We need the link between a preload screw and a ceramic piezo stack. It passes on 75 N, at worst 175 N, but none of the screw's turning, which may reach 0.1 N m.

Datum is the flat floor of the screw's socket, 2 mm across and 3 mm deep. The link lies in a titanium tube with a 4.5 mm bore. Two opposite slots, 2 mm wide, are open to the tube's rear; their round ends begin at 13.8 mm. The tube is 7.4 mm across there. The stack, 3 mm square give or take 0.02, has its rear face at 23.5 mm and must be centred and kept from turning.

Four 0.4 mm leads come back along the stack, two on each side at 90 degrees to the slots, centred 1.85 mm from the axis. They leave through the slots at 6 mm. High vacuum, dry, non-magnetic, light; ten a year.

The piece has to slide, key and carry leads within a 4.5 mm bore. I turn it from titanium grade 2 and mill the rest, then anodise it so that it doesn't gall in the titanium tube.

The tail is 1.9 mm across, which vents the socket. Its chamfered end face, 1.7 mm across, sees 175 / 2.3 = 76 MPa at worst. The tail runs 11 mm before the lugs begin, so the leads can turn out through the slots behind them.

The two lugs are 1.96 mm wide, 2 mm long and 7.5 mm across, with 2 mm root radii. At about 3 mm radius, the full 0.1 N m would put 17 N on each.

A 3 mm neck leads to the body, 4.46 mm across and 8 mm long, which guides without tilting much. Two round-bottomed grooves leave 1.55 mm to the axis, so the leads pass under the sliding face.

The front seat is 3.05 mm square and 0.5 mm deep, with a sloped lead-in. The cutter runs out through the rim.

CAD program (CadQuery, mm):

```python
"""Fixing pin."""

from math import radians, tan
import cadquery as cq

PLAY = 0.04  # on the diameter of sliding fits, taken off the shaft
LEAD_IN, EDGE = 0.3, 0.1  # chamfers where pieces enter each other, and broken edges; body and tail taper by 0.1 a side over 0.3 at their ends
BORE_D = 4.5
SLOT_W = 2
SOCKET_D = 2
STACK_W = 3
SEAT_W = STACK_W + 0.05
SEAT_DEPTH = 0.5
SEAT_LEAD_ANGLE = 30  # of the lead-in round each mouth
SEAT_RUN_W = 1.25  # the cutter runs out through the rim, at the corners and at the grooves
TAIL_L, LUG_L, NECK_L, BODY_L = 11, 2, 3, 8
NECK_D, LUG_SPAN = 3, 7.5
TAIL_PLAY = 0.1  # vents the plug's socket
LUG_ROOT_R = 2
GROOVE_W, GROOVE_DEPTH = 2, 0.7  # round-bottomed lead grooves; the depth from the bore's wall
PIN_L = TAIL_L + LUG_L + NECK_L + BODY_L
SLIDER_D = BORE_D - PLAY
GROOVE_FLOOR = BORE_D / 2 - GROOVE_DEPTH
TAIL_D = SOCKET_D - TAIL_PLAY
LUG_W = SLOT_W - PLAY
SEAT_MOUTH_W = SEAT_W + 2 * LEAD_IN * tan(radians(SEAT_LEAD_ANGLE))


def outline(*corners):
    """A closed half section through corners (x, diameter). Profiles run from rear to front."""
    return cq.Workplane("XY").polyline([(x, d / 2) for x, d in corners]).close()


def lead_grooves(x):
    """The section of the two lead grooves, across the axis at x."""
    return (
        cq.Workplane("YZ", origin=(x, 0, 0))
        .rarray(2 * GROOVE_FLOOR + GROOVE_W, 1, 2, 1)
        .circle(GROOVE_W / 2)
    )


def seat_mouth(face):
    """The square from which a seat's lead-in narrows."""
    return cq.Workplane(face).rect(SEAT_MOUTH_W, SEAT_MOUTH_W)


def slider_seat(face):
    """The stack's seat. One pad stays above it, one below, and two on each side."""
    seat = (
        cq.Sketch()
        .rect(SEAT_W, SEAT_W)
        .rect(BORE_D, SEAT_RUN_W)
        .rarray(SEAT_W - SEAT_RUN_W, 1, 2, 1)
        .rect(SEAT_RUN_W, BORE_D)
        .reset()
        .clean()
    )
    return cq.Workplane(face).placeSketch(seat)


def front_face(x):
    """The plane across the axis at x that looks to the rear, into the piece."""
    return cq.Plane(origin=(x, 0, 0), xDir=(0, 1, 0), normal=(-1, 0, 0))


PIN_PROFILE = [
    (0, TAIL_D - 2 * EDGE), (LEAD_IN, TAIL_D), (TAIL_L, TAIL_D), (TAIL_L, LUG_SPAN), (TAIL_L + LUG_L, LUG_SPAN),
    (TAIL_L + LUG_L, NECK_D), (PIN_L - BODY_L, NECK_D), (PIN_L - BODY_L, SLIDER_D),
    (PIN_L - LEAD_IN, SLIDER_D), (PIN_L, SLIDER_D - 2 * EDGE),
]

# what goes from the flange to leave a hub and two lugs
lug_plane = cq.Workplane("YZ", origin=(TAIL_L, 0, 0))
lug_roots = cq.selectors.BoxSelector(
    (TAIL_L, -0.6 * LUG_W, -NECK_D / 2), (TAIL_L + LUG_L, 0.6 * LUG_W, NECK_D / 2)
)
flange_waste = (
    lug_plane.circle(LUG_SPAN).circle(NECK_D / 2).extrude(LUG_L)
    .cut(lug_plane.rect(LUG_W, 3 * LUG_SPAN).extrude(LUG_L))
    .edges("|X").edges(lug_roots).fillet(LUG_ROOT_R)
)

pin = (
    outline((0, 0), *PIN_PROFILE, (PIN_L, 0))
    .revolve(360, (0, 0, 0), (1, 0, 0))
    .cut(flange_waste)
    .cut(lead_grooves(PIN_L - BODY_L).extrude(BODY_L))
    .cut(slider_seat(front_face(PIN_L)).extrude(SEAT_DEPTH))
    .cut(seat_mouth(front_face(PIN_L)).extrude(LEAD_IN, taper=SEAT_LEAD_ANGLE))
)

result = pin
```
